The blower motors of a shrink tunnel hang in a cabinet 360 mm above the floor. Below each motor the cabinet needs a removable bottom, through which the blower comes down for service. There are two per machine, so 600 a year.

Datum: middle of the panel's edge nearest the cabinet's middle; x toward the cabinet's end, y across, in mm.

- Lie against the cabinet's flanges from below. Their screw holes are at (20, ±246), (310, ±246) and (469, ±90). The cabinet's outside is at y ±260 and x 483.
- Come straight down between two legs, which occupy the corners beyond x 337 and y ±124. Fixed plates close the cabinet over the legs, beyond x 335 and y ±122.
- Let cooling air out below the motor, whose axis is at x 107.5, y 0.
- Keep fingers away from live wiring, and open only with a tool.
- Be earthed to the cabinet through its screws, as it has no earth lead.
- One fitter holds it overhead while fixing it.

A cover that carries nothing but itself can be thin and flat. I cut it by laser from 1 mm DC01 and powder coat it, with no bends. It weighs about 195,000 mm² x 1 mm x 0.00000785 = 1.5 kg, which one hand can hold up while the other starts a screw.

The outline is a T. It is 512 mm wide as far as x 334, then narrows to a tongue 242 mm wide that ends on the end wall's flange, at x 478. The notches pass the legs with 3 mm to spare and leave 1 mm to the fixed corner plates, so the panel drops without touching a leg.

Three rows of twelve slots lie centred under the motor. Each is 60 x 5 mm, too narrow for a finger, and together they open about 106 cm². The 9 mm bars between them keep the sheet whole.

Six 4.5 mm holes take tapping screws, so a screwdriver is needed to open it. Under each head goes an M4 toothed lock washer, which bites through the powder coat and earths the panel through the screw's thread in the flange.

The part in FreeCAD (millimetres):

```python
"""Floor panel. Comes off downward between the legs, and lets a blower out with its wheel. Origin: the middle of its inner edge"""

import FreeCAD as App
import Part
from FreeCAD import Vector

SIDES = (-1, 1)
THIN = 1
STOUT = 2
CLEAR = {3: 3.4, 4: 4.5, 5: 5.5, 6: 6.6, 8: 9, 12: 13}
CAB_L = 1466
CAB_W = 520
BAY_L = 500
FLOOR_W = 512
FLOOR_PANEL_X, FLOOR_PANEL_L = BAY_L / 2, 478
FLOOR_SCREWS = [(x, s * 246) for x in (20, 310) for s in SIDES] + [(469, s * 90) for s in SIDES]
VENT_L, VENT_W, VENT_PITCH = 60, 5, 14
LEG_TOP = (148, 138)
LEG_X, LEG_Y = CAB_L / 2 + STOUT, CAB_W / 2 + STOUT
FLOOR_NOTCH = (LEG_X - LEG_TOP[0] - FLOOR_PANEL_X - 3, LEG_Y - LEG_TOP[1] - 3)  # where a floor panel clears a leg
PAN_L = 1430
BLOWER_XS = [s * PAN_L / 4 for s in SIDES]


def slot(length, width, height):
    """An upright slot-shaped solid, long along Y, centred on the origin."""
    r = width / 2
    y = length / 2 - r
    wire = Part.Wire([
        Part.LineSegment(Vector(r, -y, 0), Vector(r, y, 0)).toShape(),
        Part.Arc(Vector(r, y, 0), Vector(0, y + r, 0), Vector(-r, y, 0)).toShape(),
        Part.LineSegment(Vector(-r, y, 0), Vector(-r, -y, 0)).toShape(),
        Part.Arc(Vector(-r, -y, 0), Vector(0, -y - r, 0), Vector(r, -y, 0)).toShape(),
    ])
    return Part.Face(wire).extrude(Vector(0, 0, height))


notch_x, notch_y = FLOOR_NOTCH
half = [(0, FLOOR_W / 2), (notch_x, FLOOR_W / 2), (notch_x, notch_y), (FLOOR_PANEL_L, notch_y)]
corners = half + [(x, -y) for x, y in half[::-1]]
outline = Part.makePolygon([Vector(x, y, 0) for x, y in corners + corners[:1]])
panel = Part.Face(outline).extrude(Vector(0, 0, THIN))
panel = panel.makeFillet(3, [e for e in panel.Edges if e.BoundBox.ZLength > THIN / 2])

vent = slot(VENT_L, VENT_W, THIN)
vent_x = BLOWER_XS[1] - FLOOR_PANEL_X
vents = [
    vent.translated(Vector(vent_x + (i - 5.5) * VENT_PITCH, j * (VENT_L + 10), 0))
    for i in range(12)
    for j in (-1, 0, 1)
]
screws = [Part.makeCylinder(CLEAR[4] / 2, THIN, Vector(x, y, 0)) for x, y in FLOOR_SCREWS]
panel = panel.cut(vents + screws)

result = panel
Part.show(result)
```
